Inside a surgical robot's instrument rail, two flat ribbon cables roll in a sheet duct and follow a slider over 280 mm at up to 200 mm/s. Their moving end needs a holder on the slider. Datum: the slider's rear face, its lower edge, and the rail's centreline. All that is given off centre lies to the left, seen from behind.

- The slider is 3 mm thick. A countersunk M2 × 8 screw comes through it 19.35 mm off centre and 2.7 mm above the edge.
- From 5.5 mm above the edge upward, a notch in the slider must stay free for the ribbons.
- The duct's side wall is 14.5 mm off centre. Its roof lies 0.9 to 1.4 mm behind the slider and ends 17.2 mm off centre. The rail's wall is at 21.5 mm.
- The ribbons, 5.1 and 6.4 mm wide and 0.6 mm thick, lie under the roof. Their loop passes behind the holder, down to the duct's floor 17 mm behind the slider.
- 120 a year.

The only way from slider to ribbons is the 4.3 mm slit between the roof's edge and the rail's wall. A post 3.6 mm wide goes through it with 0.35 mm on each side. So thin a post, with an M2 thread in it, calls for metal: the clamp is milled from 6061-T6 and anodised.

Behind the roof the post carries a tongue, 24 mm long, 6.15 mm wide and 2 mm thick. The ribbons are laced to it. It leaves 2.8 mm under the roof for their 1.2 mm, and 10.8 mm behind it for the loop.

One screw alone would let the clamp turn. A lip 1 mm thick therefore reaches 1.5 mm under the slider's lower edge, with 0.02 mm of play. The lip bears only 1.8 mm to each side of the screw, so the tongue's upper end, 20.3 mm above the screw, can still swing 0.23 mm towards the rail's wall, which is 0.35 mm away. With more than 0.03 mm of play it could rub there, so its clearance must be checked once the screw is tight. The post stops at the notch.

The thread leaves only 0.8 mm of wall on each side, so the screw must be tightened gently.

CAD program (build123d, mm):

```python
"""Ribbon clamp. The ribbons are laced onto its tongue, which runs under the duct's roof; its lip lies against the slider's edge.

x runs forward, y to the left and z up; the slider's rear face is at x = -41, its lower edge at z = 432, and the rail's centreline at y = 0.
"""

import math
from build123d import *

RAIL_ROOM = 21.5
SLIDER_X = (-41, -38)
RIBBON_WAY = 7
RIBBON_Z = 441
DUCT_Y = (6, 14.5, 17.2)
CLAMP_Z = (431, 455)
CLAMP_BACK = -47.2
ADD = Mode.ADD
CUT = Mode.SUBTRACT
HERE, FLIP = Location(), Rot(180, 0, 0)
BELOW = (Align.CENTER, Align.CENTER, Align.MAX)
FACING = {"+z": HERE, "-z": FLIP, "+x": Rot(0, 90, 0), "-x": Rot(0, -90, 0), "+y": Rot(-90, 0, 0), "-y": Rot(90, 0, 0)}


def spot(x, y, z, facing="+z"):
    return Pos(x, y, z) * FACING[facing]


def outline(corners, inset=0):
    """A sketch through anticlockwise corners (x, y[, radius]), drawn inset further in."""
    points, radii = [], []
    for before, corner, after in zip([corners[-1], *corners], corners, [*corners[1:], corners[0]]):
        p = Vector(corner[:2])
        a, b = (p - Vector(before[:2])).normalized(), (Vector(after[:2]) - p).normalized()
        points.append(p + Vector(-a.Y - b.Y, a.X + b.X) * (inset / (1 + a.dot(b))))
        radii.append(corner[2] - inset * math.copysign(1, a.cross(b).Z) if len(corner) > 2 and corner[2] else 0)
    with BuildSketch() as sketch:
        Polygon(*points, align=None)
        for point, radius in zip(points, radii):
            if radius > 0:
                fillet(sketch.vertices().sort_by_distance(point)[0], radius)
    return sketch.sketch


def oblong(xs, ys, r=0, inset=0):
    (x0, x1), (y0, y1) = sorted(xs), sorted(ys)
    return outline([(x0, y0, r), (x1, y0, r), (x1, y1, r), (x0, y1, r)], inset)


def prism(sketch, z0, z1, mode=ADD, plane=Plane.XY):
    extrude(plane.offset(z0) * sketch, z1 - z0, dir=plane.z_dir, mode=mode)


def block(xs, ys, zs, r=0, mode=ADD, plane=Plane.XY):
    prism(oblong(xs, ys, r), *sorted(zs), mode, plane)


def drilled(spots, d, depth, mode=CUT):
    with Locations(*spots):
        Cylinder(d / 2, depth, align=BELOW, mode=mode)


CLAMP_POST = DUCT_Y[2] + 0.35, RAIL_ROOM - 0.35
CLAMP_SEAT = spot(SLIDER_X[1], sum(CLAMP_POST) / 2, CLAMP_Z[0] + 3.7, "+x")

with BuildPart() as clamp:
    block((CLAMP_BACK, CLAMP_BACK + 2), (DUCT_Y[1] + 0.5, CLAMP_POST[1]), CLAMP_Z)
    block((CLAMP_BACK, SLIDER_X[0]), CLAMP_POST, (CLAMP_Z[0], RIBBON_Z - RIBBON_WAY / 2))
    block((CLAMP_BACK, SLIDER_X[0] + 1.5), CLAMP_POST, (CLAMP_Z[0], CLAMP_Z[0] + 0.98))
    drilled([CLAMP_SEAT], 2, SLIDER_X[1] - CLAMP_BACK)

result = clamp.part
```
